- Middle gear of the two-stage drive that turns a floor robot's brush roller.
- Datum: the axis of its fixed 2 mm steel pin, z = 0 at the motor's face.
- Input: an acetal pinion on the motor, module 0.6, 12 teeth, profile shift +0.3, 19.2 mm from the pin, z = 9.4 to 14.2.
- Output: an acetal gear, module 0.8, 28 teeth, no shift, 19.2 mm away on the opposite side, z = 2.3 to 8.4. Its 5.4 mm shaft runs on up past this part to z = 15.25.
- Room along the pin: from the case floor at z = 2 to the cover's boss at z = 14.05.
- The output gear turns at 1,200 rpm with 0.035 N m, and takes 0.15 N m when hair jams the roller.
- Greased once, closed against dust.
- 60,000 a year.

The centre distances and mating gears settle the teeth: 52 in module 0.6 with a shift of -0.3, and 20 in module 0.8. The large wheel's tips pass the output shaft by 0.5 mm.

In a jam the small gear's teeth carry 0.15/0.0112 = 13.4 N. Over 6.1 mm of width that is 13.4/(6.1 × 0.8 × 0.32) = 9 MPa, which is light for a moulded gear. I use PA6 because both partners are acetal, and like plastics wear each other.

A solid gear would shrink unevenly and run out of true. So the wheel is hollowed to a 2 mm web between hub and rim, and a ring-shaped groove inside the small gear leaves about 1.8 mm behind its teeth.

The 2.2 mm bore runs freely on the pin. The part stands 0.3 mm clear of the floor and 0.25 mm clear of the boss.

The part in CadQuery (millimetres):

```python
"""Roller cluster."""

from math import acos, cos, degrees, pi, radians, sin, tan
import cadquery as cq

THIN = 2
FINE = 0.6
COARSE = 0.8
SHIFT = 0.3
ROLLER_TEETH = (12, 52, 20, 28)  # motor pinion and wheel in the fine module, pinion and output gear in the coarse one
DRIVE_LAYERS = ((10, 13.8), (2.6, 8.4))


def polar(r, angle):
    return r * cos(radians(angle)), r * sin(radians(angle))


def teeth(module, count, shift=0.0, phase=0.0):
    """A spur gear's outline: 20 degree pressure angle, 0.2 module of backlash in a pair."""
    involute = lambda a: tan(a) - a
    pitch = module * count / 2
    base, tip, root = pitch * cos(radians(20)), pitch + module * (1 + shift), pitch - module * (1.25 - shift)
    half = lambda r: degrees((pi / 2 - 0.1 + 2 * shift * tan(radians(20))) / count + involute(radians(20)) - involute(acos(min(base / r, 1))))
    foot = base if base > root + 0.15 else root
    flank_radii = (foot, (foot + tip) / 2, tip)
    outline = cq.Workplane("XY")
    for k in range(count):
        middle, following = (k + phase) * 360 / count, (k + 1 + phase) * 360 / count
        rise, fall = ([polar(r, middle + way * half(r)) for r in flank_radii] for way in (-1, 1))
        outline = outline.lineTo(*rise[0]) if k else outline.moveTo(*rise[0])
        outline = outline.threePointArc(rise[1], rise[2]).lineTo(*fall[2]).threePointArc(fall[1], fall[0])
        if foot > root:
            outline = outline.lineTo(*polar(root, middle + half(foot))).lineTo(*polar(root, following - half(foot)))
    return outline.close()


wheel_z = DRIVE_LAYERS[0]
small_z = DRIVE_LAYERS[1]
hub_r = 3

wheel = (
    teeth(FINE, ROLLER_TEETH[1], -SHIFT, 0.5)
    .extrude(wheel_z[1] - wheel_z[0])
    .translate((0, 0, wheel_z[0]))
)
small = (
    teeth(COARSE, ROLLER_TEETH[2])
    .extrude(wheel_z[0] + 0.1 - (small_z[0] - 0.3))
    .translate((0, 0, small_z[0] - 0.3))
)

rim = wheel.val().BoundingBox().xmax - 3.2
recess = (
    cq.Workplane("XY", origin=(0, 0, wheel_z[0] + THIN))
    .circle(rim)
    .circle(hub_r)
    .extrude(wheel_z[1] + 1 - wheel_z[0] - THIN)
)

core_r = small.val().BoundingBox().xmax - 3.6
core = (
    cq.Workplane("XZ")
    .polyline([(hub_r - 0.2, 0), (core_r + 0.1, 0), (core_r, wheel_z[0]), (hub_r, wheel_z[0])])
    .close()
    .revolve(360, (0, 0, 0), (0, 1, 0))
)

result = (
    wheel.union(small)
    .cut(recess)
    .cut(core)
    .faces(">Z")
    .workplane(origin=(0, 0, 0))
    .hole(2.2)
)
```
